- Winds the cord that closes a robot finger: 0.7 mm braid, 26.2 mm of stroke, pulled by a torque of up to 385 N mm.
- An absolute angle sensor reads a 4 × 2 mm magnet in the spool's end. It can't count turns, so the stroke must stay within one.
- Heights from the cord's plane: two ball bearings, 6 × 10 × 3 mm, have their near faces at +2.1 and -2.1 mm. Their outer rings are fixed in a 10.02 mm bore, which also surrounds the drum.
- The torque comes from a spring whose 1.8 mm wire crosses the axis at -6.3 mm; its coil is 9.6 mm inside.
- The magnet's end is at +5.1 mm.
- The cord must be replaceable, and mustn't jump off when slack.
- 80 a year.

One turn has to take the whole stroke: 26.2 / 2π = 4.17 mm is the least radius to the cord's centre. I take 4.25 mm, since any more costs pull. At 385 N mm it gives 91 N.

The spool is turned in one piece from stainless 303, with 5.99 mm journals that slide into the bearings. Shoulders 4.1 mm apart leave 0.1 mm of end play. The flanges are 9.7 mm across, 0.16 mm from the bore around them; that is far less than the cord's thickness, so a slack cord stays on.

A knot sits in a 2 mm pocket in the drum. From there a 0.9 mm hole slants 7° through the drum and comes out beside a flange. The dead turn, which takes load off the knot, then lies next to the working turn in the 2.4 mm groove.

A 1.85 mm slot across the lower end takes the spring's leg on both sides of the axis. The other end has a pocket for the magnet.

CAD program (FreeCAD, mm):

```python
"""Spool. The cord's plane, from which the brief gives heights, lies at z = 18.5."""

import FreeCAD as App
import Part
from FreeCAD import Vector

FINGER_PITCH = 26
RING_PLAY = 0.01
TENDON_D = 0.7
ANCHOR_D = 0.9
DRIVE_X = 7.5
GROOVE_Z = FINGER_PITCH - DRIVE_X
SPOOL_R, SPOOL_D, SPOOL_W, SPOOL_GROOVE, SPOOL_PLAY = 4.25, 9.7, 4.1, 2.4, 0.1  # a whole stroke takes less than one turn, so its sensor reads it without doubt
SPOOL_BEARING = (6, 10, 3)  # MR106, one on each side of the drum
BEARING_Z = (GROOVE_Z - (SPOOL_W + SPOOL_PLAY) / 2 - SPOOL_BEARING[2], GROOVE_Z + (SPOOL_W + SPOOL_PLAY) / 2)
SPOOL_KNOT, MAGNET_D, MAGNET_T = 2.4, 4, 2
KNOT_FLOOR = SPOOL_KNOT + TENDON_D / 2 - SPOOL_R
ANCHOR_SLANT, ANCHOR_L = 7, 5.6  # the tendon comes out of the drum beside a flange, so its dead turn and its working turn lie in one layer
HOUSING_L = BEARING_Z[1] + SPOOL_BEARING[2]
WIRE_D = 1.8
SPRING_Z = 10
LEG_Z = 2.2
LEG_SLOT = 2
FORK_GAP = WIRE_D + 0.05
SPOOL_SLOT = (SPRING_Z + LEG_Z - LEG_SLOT / 2, SPRING_Z + LEG_Z + LEG_SLOT / 2)


def turned(*corners):
    """Revolves an outline of (radius, z) about z."""
    points = [Vector(r, 0, z) for r, z in corners]
    face = Part.Face(Part.makePolygon(points + points[:1]))
    return face.revolve(Vector(0, 0, 0), Vector(0, 0, 1), 360)


def spool_profile():
    r, core, journal, start = SPOOL_D / 2, SPOOL_R - TENDON_D / 2, (SPOOL_BEARING[0] - RING_PLAY) / 2, SPOOL_SLOT[0]
    (s0, s1), (f0, f1), (z0, z1) = [(GROOVE_Z - w / 2, GROOVE_Z + w / 2) for w in (SPOOL_W, SPOOL_W - 0.5, SPOOL_GROOVE)]
    return [(journal - 0.2, start), (journal, start + 0.2), (journal, s0), (journal + 0.5, s0), (journal + 0.5, f0), (r, f0), (r, z0), (core, z0), (core, z1), (r, z1),
            (r, f1), (journal + 0.5, f1), (journal + 0.5, s1), (journal, s1), (journal, HOUSING_L - 0.3), (journal - 0.3, HOUSING_L)]


def anchor_place():
    """On the floor of the knot's pocket, with z along the tendon's hole."""
    return App.Placement(Vector(0, KNOT_FLOOR, GROOVE_Z), App.Rotation(Vector(1, 0, 0), ANCHOR_SLANT - 90))


spool = turned((0, SPOOL_SLOT[0]), *spool_profile(), (0, HOUSING_L))

magnet = Part.makeCylinder((MAGNET_D + 0.05) / 2, MAGNET_T, Vector(0, 0, HOUSING_L - MAGNET_T))
spool = spool.cut(magnet)

slot = Part.makeBox(FORK_GAP, 2 * SPOOL_D, SPOOL_SLOT[1] - SPOOL_SLOT[0], Vector(-FORK_GAP / 2, -SPOOL_D, SPOOL_SLOT[0]))
spool = spool.cut(slot)

# the tendon's stopper knot; a dead turn takes half the pull off it
knot = Part.makeCylinder(1, KNOT_FLOOR + SPOOL_D, Vector(0, -SPOOL_D, GROOVE_Z), Vector(0, 1, 0))
spool = spool.cut(knot)

anchor = Part.makeCylinder(ANCHOR_D / 2, ANCHOR_L + SPOOL_KNOT, Vector(0, 0, -SPOOL_KNOT))
spool = spool.cut(anchor.transformed(anchor_place().toMatrix()))

result = spool
Part.show(result)
```
